- Lifts a steel dust strip (24 x 0.1 mm) over the end of a moving carriage's table at up to 0.5 m/s, without oil.
- Datum: the table's end face at x 0, outwards positive; y from the centre plane; z from the mounting face.
- Strip: its centreline bends round a point at x -5, z 23.9, with a radius of 25. A wiper presses it down from x 15.5 on.
- Side covers below have their tops at z 43, with an opening of ±7.5 between them.
- The carriage's body lies under the opening, top at z 40.2.
- Fixing points in the table's end: M2 threads at y ±3.2, z 43.3; screws 6 mm long.
- 2,400 a year, two to a carriage, one at each end.

A thin steel strip sliding dry wants a smooth, low-friction support, which moulded acetal gives without any finishing.

The top follows the strip's underside: a cylinder of 24.95 mm radius round the same centre. It falls from z 48.35 at the table to about 46.5 at the tip, 5.5 mm out. The strip thus meets no corner, and the wiper stays well clear.

The ramp is 22 mm wide at the top, 1 mm less than the strip on each side. These wings start at z 45, 2 mm above the side covers. Below them a neck 13.6 mm wide goes down through the opening, with 0.7 mm on each side, and gives the two screws their place.

The screw heads sink into 4.2 mm counterbores. That leaves 2 mm of plastic under them and 4 mm of screw in the carriage. One degree of draft frees the piece from its mould.

The model, in CadQuery:

```python
"""Strip ramp. x = 0 lies on the table's end; the top is the underside of the strip's wave."""

import math
import cadquery as cq

CLEARANCE = {2: 2.2, 2.5: 2.9, 3: 3.4}
SMALL_COUNTERBORE = 4.2
DRAFT = 1
WIDTH = 44
TOP_Z = 43
PAD_L = 10
PAD_PITCH = 20
TABLE_L = 2 * PAD_PITCH + PAD_L
BODY_Z = 40.2
NECK_HALF = 6.8
STRIP_T = 0.1
WAVE_FLAT, WAVE_R, WAVE_ANGLE = 40, 25, 28
WAVE_RISE = 2 * WAVE_R * (1 - math.cos(math.radians(WAVE_ANGLE)))
RAMP_L, RAMP_HALF, RAMP_GRIP, RAMP_LOW, RAMP_WING_Z = 5.5, 11, 2, BODY_Z + 0.2, 45
RAMP_SCREWS = [(-3.2, 43.3), (3.2, 43.3)]


def both(half):
    """A whole section from its +y half."""
    return [*half, *((-y, z) for y, z in reversed(half))]


crown = TOP_Z + WAVE_RISE
section = both([(NECK_HALF, RAMP_LOW), (NECK_HALF, RAMP_WING_Z), (RAMP_HALF, RAMP_WING_Z), (RAMP_HALF, crown)])
profile = cq.Sketch().polygon([*section, section[0]]).vertices("not >Y").fillet(0.5).reset()

wave = (
    cq.Workplane("XZ", origin=(WAVE_FLAT / 2 - TABLE_L / 2, 0, crown + STRIP_T / 2 - WAVE_R))
    .circle(WAVE_R - STRIP_T / 2)
    .extrude(WIDTH / 2, both=True)
)

ramp = (
    cq.Workplane("YZ")
    .placeSketch(profile)
    .extrude(RAMP_L, taper=DRAFT)
    .intersect(wave)
    .copyWorkplane(cq.Workplane("YZ", origin=(RAMP_L, 0, 0)))
    .pushPoints(RAMP_SCREWS)
    .cboreHole(CLEARANCE[2], SMALL_COUNTERBORE, RAMP_L - RAMP_GRIP)
)

result = ramp
```
